- Gives a robot hand's palm its grip when the fingers wrap an object against it.
- Sits in a flat recess in the nylon palm, 58.4 × 62.4 mm with 5 mm corners. Taking the recess's floor as datum, its lip is 1 mm high at the wrist's end and rises to 2 mm at the fingers' end.
- It must not stand below the lip anywhere.
- Holds up to 3 kg, about 30 N along its face, with the fingers pressing on it.
- Touched by bottles, tools and boxes, some of them oily; wiped with detergent.
- It wears, so a new one should be cheap and quick to fit.
- One in each hand: 200 a year.

A flat pad can be cut from sheet, which needs no mould and makes a spare cheap. I choose NBR because it stands oil, where natural rubber swells.

The outline is 58 × 62 with 5 mm corners, 0.2 smaller than the recess on every side, so it drops in without buckling. Sheet of 2 mm stands 1 mm proud at the wrist's end and comes level with the lip at the fingers' end. A thicker one would grip better there, but its edge would catch more at the other end.

It is bonded over its whole back. 30 N over about 3,600 mm² is less than 0.01 MPa, so the glue is hardly loaded, and the recess's lip takes the push at the edges. A worn pad is peeled out.

The part in CadQuery (millimetres):

```python
"""Palm pad."""

import cadquery as cq

PAD_W = 58
PAD_L = 62
RUBBER_T = 2

result = (
    cq.Workplane("XY")
    .rect(PAD_W, PAD_L)
    .extrude(RUBBER_T)
    .edges("|Z")
    .fillet(5)
)
```
